The plastic wheel of a 19,000 rpm fan needs a metal core to sit true on its motor shaft.

- Shaft, from its 5 mm shoulder outward: ground seat 4.025 mm in diameter and 6.1 mm long, its last 0.6 mm tapered as a lead-in, then an M3 stud 5.9 mm long.
- A washer, 7 mm across and 0.5 mm thick, and a 4 mm high lock nut go on the stud and must clamp the core against the shoulder.
- The wheel is moulded round the core and must neither turn nor work loose. Its plastic laps both ends of the core, 1 mm thick, and leaves a mouth 7.4 mm across at each. Starting torque is 0.04 N m.
- Running true matters most, as the fan is balanced afterwards.
- Room inside the wheel: 12 mm across.
- Damp air; 60,000 a year.

Clamping decides the material. Against the shoulder only π/4 x (5² − 4.3²) = 5 mm² bears, so 500 N from the nut means about 100 MPa, and plastic would creep. At this volume a pressed and sintered steel part suits so plain a shape; blackening helps against damp.

The outside is a hexagon 8.5 mm across flats with rounded corners. It locks the moulded wheel against turning and leaves at least 2.2 mm of wall. The plastic over both ends keeps the wheel from sliding along it.

The bore is reamed to 4.018 mm, which gives 0.007 mm of interference on the seat and takes out the play. A plain 4 mm bore, with 0.025 mm of interference, would be too tight for sintered steel: at a modulus of 130 GPa the seat would press with about 360 MPa and stretch the metal round the bore with about 560 MPa, while such steel yields at some 300 MPa and may crack. At 0.007 mm the metal is stretched with about 160 MPa. The bore is held to ±0.004 mm, so that on a 4.025 mm seat the interference stays between 0.003 and 0.011 mm, and the stress under 250 MPa. A 0.15 mm chamfer at the shoulder end starts the press fit. The length is 6.5 mm, 0.4 mm more than the seat, so the nut clamps the hub and not the end of the seat.

The model, in CadQuery:

```python
"""Impeller hub. Its reamed bore is pressed onto the shaft's ground seat, and the nut clamps it to the shoulder, steel on steel.
z = 0 is the nut's end; the end at the shoulder is on top, at z = 6.5."""

import math

import cadquery as cq

IMPELLER_HUB = 6.5
IMPELLER_HUB_AF = 8.5
HUB_CHAMFER = 0.15
HUB_BORE = 4.018  # 0.007 less than the shaft's seat; sintered steel bears no tight press fit


hub = (
    cq.Workplane("XY")
    .polygon(6, IMPELLER_HUB_AF / math.cos(math.pi / 6))
    .extrude(IMPELLER_HUB)
    .edges("|Z")
    .fillet(0.6)
    .faces(">Z")
    .workplane(origin=(0, 0, IMPELLER_HUB))
    .hole(HUB_BORE)
    .faces(">Z")
    .edges(cq.selectors.RadiusNthSelector(-1))
    .chamfer(HUB_CHAMFER)
)

result = hub
```
